A palletizing robot stands on an upright mast bolted to a steel base plate. The mast is only 80 mm deep in one direction and needs a brace that way. Datum: the corner where the mast's face meets the plate's top.

- The mast's wall has 9 mm holes on its centreline, 60, 260 and 460 mm up. M8 screws come through it and reach 14 mm beyond the face.
- The plate has 9 mm holes 35 and 75 mm out from the mast. M8 screws reach 15 mm above it.
- Both faces are flat and square to each other; the brace must bear on both without shims.
- Emergency stops bend the mast's foot with up to 1340 N m (estimate), either way.
- Room: 103 mm out at the foot, 60 mm at the top, 520 mm high.
- Dry cabinet indoors. 1000 a year.

The brace must stay square and take screws in two of its edges, so a single flat plate does the job without welding. It is laser cut from 15 mm S235. M8 threads in the edge then have 3.5 mm of metal on each side, and 17 mm of thread takes both screw lengths.

The plate is 95 mm wide at the foot and 500 mm high, tapering to 25 mm at the top, where the moment it takes over is small. At the lower holding hole 87 − 11 = 76 mm of width is left. If the plate carried the whole moment alone there, the stress would be at most about 1,340,000 / (15 x 76² / 6) = 93 MPa, 40% of yield.

A laser edge is neither square nor flat enough to seat on, so the two bearing edges are milled. Two 11 mm holes hold the plate for that cut. Zinc plating is enough for a dry cabinet.

The part in CadQuery (millimetres):

```python
"""Gusset. Braces the mast's narrow way. From the datum corner x points out from the mast and y up; the holes' centreline is at z = 7.5."""

import cadquery as cq

PITCH = {3: 0.5, 4: 0.7, 5: 0.8, 6: 1, 8: 1.25, 10: 1.5, 12: 1.75, 16: 2}
CLEARANCE = {3: 3.4, 4: 4.5, 5: 5.5, 6: 6.6, 8: 9, 10: 11}
GUSSET, GUSSET_TIP, GUSSET_LEVELS, GUSSET_FEET, GUSSET_TOOLING = (95, 500, 15), 25, (60, 260, 460), (35, 75), ((55, 80), (20, 380))


def tapped(body, plane, places, d, depth):
    """Cuts tapped holes into the body; the plane's normal points out of the metal. A tapped hole's depth is its thread's."""
    pitch = PITCH[d]
    return body.copyWorkplane(plane).pushPoints(places).cboreHole(d - pitch, d, depth, depth + 2.5 * pitch)


def gusset_holes(body):
    """The threads in its edges, and the holes by which it is held for milling."""
    middle = GUSSET[2] / 2
    body = tapped(body, cq.Workplane("ZY"), [(middle, y) for y in GUSSET_LEVELS], 8, 17)
    body = tapped(body, cq.Workplane("XZ"), [(x, middle) for x in GUSSET_FEET], 8, 17)
    top = cq.Workplane("XY", origin=(0, 0, GUSSET[2]))
    return body.copyWorkplane(top).pushPoints(GUSSET_TOOLING).hole(CLEARANCE[10])


width, height, length = GUSSET

bar = (
    cq.Workplane("XY")
    .polyline([(0, 0), (width, 0), (width, GUSSET_TIP), (GUSSET_TIP, height), (0, height)])
    .close()
    .extrude(length)
)

result = gusset_holes(bar)
```
